A robot's turret turns a full circle and must then meet an end stop. Its dog pushes a pin on a slider along the base until a buffer lands. The part wanted here holds that slider down, guides it and takes the impact at either end.

Datum: the flat seat on the cast-iron base, with the slider at mid-travel.
- Slider: 63.5 mm wide, 57.15 mm along the travel, 64 mm high, sliding on the seat.
- Pin: 30 mm across, rising to 100 mm. The dog pushes it between 81 and 100 mm.
- A buffer on each end of the slider, 63 mm across and 45 mm long, centred at 32 mm height. Free travel is 38 mm each way, then 36 mm of squeeze.
- Load: 43 kN along the travel. In a crash the pin must give way first, at about 135 kN.
- Room: the turret passes at 81 mm. The base's collar is 44 mm to one side of the travel line. The seat is 286 mm long and takes threads 24 mm deep.
- 300 a year.

The dog pushes well above the buffer, so the slider tries to tip. Its trailing edge lifts with about 43 × (90 − 32) / 57 = 44 kN. The part is therefore a closed hood and not a pair of rails.

The roof is 12.5 mm thick, with a 34 mm slot that leaves almost 15 mm over each side of the slider. The slot is 182 mm long, enough for the pin's free travel and the buffer's squeeze. The end walls, which take the buffers, are 29 mm thick. The side walls are 7.6 mm. They guide the slider and, with the roof's two strips, carry its 44 kN of lift to the ends, where the screws hold it.

Ductile iron withstands the shock, and sand casting forms the hood with one core and 1.2° of draft. Only the foot and the holes are machined. Two 16 mm dowels take the thrust: 43,000 / (2 × 201) = 107 MPa. Four M12 screws hold the ends down, with their heads sunk. At 78 mm high, the hood passes 3 mm under the turret.

CAD program (OpenSCAD, mm):

```openscad
/* Stop keeper. */

$fn = 96;
eps = 0.01;

STOCK = 3;  // machining stock on castings
DRILL_POINT = 140;
DOWEL = 16;
DOWEL_LONG = 40;
SCREW_CLEAR = 13.5;
SCREW_HEAD = 20;
BUFFER1 = [63, 45];
KEEPER_HALF = [42, 142];
KEEPER_HIGH = 78;
// the dog pushes it to either end, where its buffer lands at 181 degrees
SLIDER_SIZE = [63.5, 57.15, 64];
SLIDER_PIN = [30, 100];
SLIDER_TRAVEL = 38;

KEEPER_ENDS = KEEPER_HALF[1] - 15;
// half sizes under its roof, and its height
KEEPER_ROOM = [
    SLIDER_SIZE[0] / 2 + 1.25,
    SLIDER_SIZE[1] / 2 + SLIDER_TRAVEL + BUFFER1[1],
    SLIDER_SIZE[2] + 1.5
];
KEEPER_GRIP = 59;
KEEPER_DRAFT = 1.2;

// A block that narrows upward, with a rounded top edge.
// Its half sizes and corner radius are those at the height 'level'.
module drafted_block(half, corner, level, low, high, edge) {
    slope = tan(KEEPER_DRAFT);
    arc_x = corner - (high - edge - level) * slope - edge / cos(KEEPER_DRAFT);
    steps = $fn / 4;
    profile = concat(
        [[0, low], [corner - (low - level) * slope, low]],
        [for (i = [0 : steps])
            let (a = KEEPER_DRAFT + (90 - KEEPER_DRAFT) * i / steps)
            [arc_x + edge * cos(a), high - edge + edge * sin(a)]],
        [[0, high]]
    );
    hull()
        for (x = [-1, 1], y = [-1, 1])
            translate([x * (half[0] - corner), y * (half[1] - corner), 0])
                rotate_extrude()
                    polygon(profile);
}

module keeper_outer() {
    drafted_block(KEEPER_HALF, 8, -STOCK, 0, KEEPER_HIGH, 2);
}

// A hood over the slider, with a slot for the pin's whole stroke.
module keeper_room() {
    high = KEEPER_ROOM[2];
    slot_long = 2 * (SLIDER_TRAVEL + 0.8 * BUFFER1[1]) + SLIDER_PIN[0] + 4;
    slot_r = (SLIDER_PIN[0] + 4) / 2;
    slot_high = KEEPER_HIGH - high + 15;
    sink = 1;  // overlap of the slot with the room
    slope = tan(KEEPER_DRAFT);

    drafted_block(KEEPER_ROOM, 4, high, -STOCK, high, 2);
    hull()
        for (y = [-1, 1])
            translate([0, y * (slot_long / 2 - slot_r), high - sink])
                cylinder(h = slot_high + sink,
                         r1 = slot_r + sink * slope,
                         r2 = slot_r - slot_high * slope);
}

module dowel_hole() {
    deep = DOWEL_LONG / 2 + 1;
    r = DOWEL / 2;
    rotate_extrude()
        polygon([
            [0, -0.5], [r, -0.5], [r, deep],
            [0, deep + r * tan(90 - DRILL_POINT / 2)]
        ]);
}

module screw_hole() {
    translate([0, 0, -1])
        cylinder(h = KEEPER_GRIP + 1 + eps, d = SCREW_CLEAR);
    // screw heads
    translate([0, 0, KEEPER_GRIP])
        cylinder(h = KEEPER_HIGH - KEEPER_GRIP + 1, d = SCREW_HEAD);
}

difference() {
    keeper_outer();
    keeper_room();
    for (y = [-KEEPER_ENDS, KEEPER_ENDS]) {
        translate([0, y, 0])
            dowel_hole();
        for (x = [-25, 25])
            translate([x, y, 0])
                screw_hole();
    }
}
```
